Two a year: the cross member that ties the rear ends of a rover's two tail beams together and holds the rear lip of a sheet-metal tray.

The beams' inner faces are 236.9 mm apart. Measure from the tray: forward from the inner face of its rear lip, and down from the underside of its top. Each beam has two 4.5 mm holes for M4 screws, 6.5 and 14.5 mm forward and 8.6 mm down. The lip has three 3.4 mm holes for M3 screws, also 8.6 mm down, in the middle and 92 mm to each side. It hangs 17 mm down, and its bend has a 2 mm inside radius.

A wheel outside each beam tries to twist that beam about the driving direction, with up to 28 N m. Assume that this member takes all of it. It works in dust and splashing water.

This is a plain bar with threads in its ends and one face, so I saw it a millimetre long from 19.05 × 12.7 mm 6061 flat, mill both ends square to 236.9 mm and drill it in a jig. The ends are the working faces: they set the beams 236.9 mm apart and square.

It lies with the 19.05 mm side along the tray, which gives room for two M4 threads side by side, 8 mm apart, in each end. In that position 28 N m bends it to 28,000/512 = 55 MPa, so the bar itself is strong enough. The end joints are the weak place. Both screws sit at mid-height, 6.35 mm from the edge on which the joint tips, so 28 N m pulls with 28,000/6.35 = 4,400 N, or 2.2 kN on each. Class 8.8 screws tightened to 3 N m clamp with about 4 kN each, so the joint holds, but above 8,000 × 12.7/6 = 17,000 N mm, or 17 N m, it gapes at one edge. The screws must therefore have that grade and torque, and threadlocker. The end threads are 12 mm deep, so that a screw would break before the aluminium strips.

The rear face lies flat on the tray's lip and has three M3 holes with 8 mm of thread. The bar's top stays 2.25 mm below the tray, so its sharp corner clears the 2 mm bend and the lip can seat.

The model, in CadQuery:

```python
"""End bar. The origin is its middle: x runs across, y forward and z up.

The inner face of the tray's lip lies at y = -BAR_W / 2, the underside of the tray's top at z = 8.6.
In the constants, u runs rearward from the tail's pivot, and h up from the beams' middle line.
"""

import math
import cadquery as cq

SIDES = (-1, 1)
THIN = 1.52
PITCH = {3: 0.5, 4: 0.7, 5: 0.8, 6: 1}
BEAM_X = 128
BEAM_T = 9.53
INNER_X = BEAM_X - BEAM_T
TRAY_TO = 264
LIP_SCREW_H = 19.5
END_LIP_X = (-92, 0, 92)
BAR_W = 19.05
BAR_T = 12.7
BAR_TOP = 25.85
BAR_TAP = (12, 15)
END_BAR = (TRAY_TO - THIN - BAR_W / 2, BAR_TOP - BAR_T / 2)
END_HOLES = [(u, END_BAR[1]) for u in (248, 256)]  # (u, h) of the screw holes in each beam
LIP_TAP = (8, 10)


def point_of(d):
    """The length of a twist drill's point."""
    return d / 2 / math.tan(math.radians(59))


def tapped(d, thread, depth):
    """A blind tapped hole that runs down from z = 0."""
    core = d - PITCH[d]
    return (
        cq.Workplane("XZ")
        .polyline([
            (0, 0),
            (d / 2, 0),
            (d / 2, -thread),
            (core / 2, -thread),
            (core / 2, -depth),
            (0, -depth - point_of(core)),
        ])
        .close()
        .revolve(360, (0, 0), (0, 1))
    )


def facing(point, way):
    """A place whose z axis points that way."""
    return cq.Location(cq.Plane(origin=point, normal=way))


def bar_ends(middle, holes):
    """The mouths of a cross bar's end holes, and the ways that they look."""
    return [((s * INNER_X, middle[0] - u, h - middle[1]), (s, 0, 0)) for s in SIDES for u, h in holes]


deep = BAR_W
high = BAR_T
ends = bar_ends(END_BAR, END_HOLES)
lip_way = -1
lip_xs = END_LIP_X
lip_h = LIP_SCREW_H - END_BAR[1]

bar = cq.Workplane("XY").box(2 * INNER_X, deep, high)

end_hole = tapped(4, *BAR_TAP).val()
for end in ends:
    bar = bar.cut(cq.Workplane(obj=end_hole.moved(facing(*end))))

lip_hole = tapped(3, *LIP_TAP).val()
for x in lip_xs:
    place = facing((x, lip_way * deep / 2, lip_h), (0, lip_way, 0))
    bar = bar.cut(cq.Workplane(obj=lip_hole.moved(place)))

result = bar
```
